A nut rides on a jack's screw and carries the sliding leg. Heights are from the leg's top edge.

- Screw: 5/8-8 Acme, greased. Above the thread is a 24 mm collar, with 3.2 mm of unthreaded shank below it. The nut's top face must be able to stop flat against the collar.
- Leg: tube, 46 mm outside, 2 mm wall, with a lengthwise groove whose floor is 17.4 mm from the axis outside and 15.4 mm inside.
- The outer tube has a 46.8 mm bore and a rib in that groove, reaching in to 18 mm from the axis.
- The leg pushes up with 4,450 N. The nut must not turn under 8.4 Nm.
- With the wheel off the ground, about 2.5 kg hangs from the nut.
- 100,000 a year, greased but not sealed.

Nearly all the load pushes upward, so the leg's edge should carry it directly. A 6 mm flange with the leg's own outline sits on that edge; 4,450 N over about 276 mm² is 16 MPa. Below it a 24 mm spigot fits the bore with 0.2 mm of play. Both follow the groove, so the nut can't turn in the leg and the flange passes the outer tube's rib.

The thread is 25 mm long, nearly 8 turns, which keeps the flank pressure near 8 MPa. An 18 mm recess, 5 mm deep, clears the unthreaded shank, so the top face meets the collar.

Only the hanging 2.5 kg pulls the nut out. Two 8 mm pockets in the spigot, 12 mm down, let the tube's wall be staked into them without heat.

I press and sinter it in steel: the groove runs along the pressing axis and the pores hold oil. Thread and pockets are cut afterwards.

CAD program (OpenSCAD, mm):

```openscad
// Lift nut, drawn upside down: z = 0 is the leg's top edge and +z points down the leg.

$fn = 96;

IN = 25.4;
TUBE_WALL = 2;
// the groove rolled into the outer tube, whose rib inside keys the leg
KEY_FLOOR = 20;
KEY_W = 4.5;
KEY_FLANK = 60;
KEY_PLAY = 0.6;
SCREW_D = 5 / 8 * IN;
NUT_H = 30;
NUT_FLANGE = 6;
NUT_RECESS_D = 18;
NUT_RECESS = 5;
NUT_PLAY = 0.2;
STAKE_D = 8;
STAKE_AT = 12;
STAKE_HOLE_DEPTH = 3;
LEG_D = 46;
LEG_BORE = LEG_D - 2 * TUBE_WALL;
KEYWAY_FLOOR = KEY_FLOOR - TUBE_WALL - KEY_PLAY;  // a groove rolled from end to end
KEYWAY_W = KEY_W + 2 * (TUBE_WALL + KEY_PLAY) * tan(KEY_FLANK / 2);
SPIGOT_D = LEG_BORE - 2 * NUT_PLAY;
eps = 0.01;

// A tube's outside with its groove toward +x, or a line so far inside it.
module tube_outline(d, floor, width, inset = 0) {
    x0 = floor - inset;
    x1 = x0 + d / 2;
    y0 = width / 2 + inset * tan(KEY_FLANK / 2);
    y1 = y0 + d / 2 / tan(KEY_FLANK);
    floor_r = TUBE_WALL + inset;
    mouth_r = 2 * TUBE_WALL - inset;

    offset(r = mouth_r) offset(delta = -mouth_r)
        difference() {
            circle(r = d / 2 - inset);
            offset(r = floor_r) offset(delta = -floor_r)
                polygon([[x0, -y0], [x1, -y1], [x1, y1], [x0, y0]]);
        }
}

module leg_outline(inset = 0) {
    tube_outline(LEG_D, KEYWAY_FLOOR, KEYWAY_W, inset);
}

module flange() {
    translate([0, 0, -NUT_FLANGE])
        linear_extrude(NUT_FLANGE)
            leg_outline();
}

module spigot() {
    translate([0, 0, -eps])
        linear_extrude(NUT_H - NUT_FLANGE + eps)
            leg_outline(TUBE_WALL + NUT_PLAY);
}

module stake_hole() {
    translate([0, -(SPIGOT_D / 2 - STAKE_HOLE_DEPTH), STAKE_AT])
        rotate([90, 0, 0])
            cylinder(d = STAKE_D, h = 2 * STAKE_HOLE_DEPTH);
}

module nut() {
    difference() {
        union() {
            flange();
            spigot();
        }
        translate([0, 0, -NUT_FLANGE - eps]) {
            cylinder(d = SCREW_D, h = NUT_H + 2 * eps);
            cylinder(d = NUT_RECESS_D, h = NUT_RECESS + eps);
        }
        stake_hole();
        mirror([0, 1, 0]) stake_hole();
    }
}

nut();
```
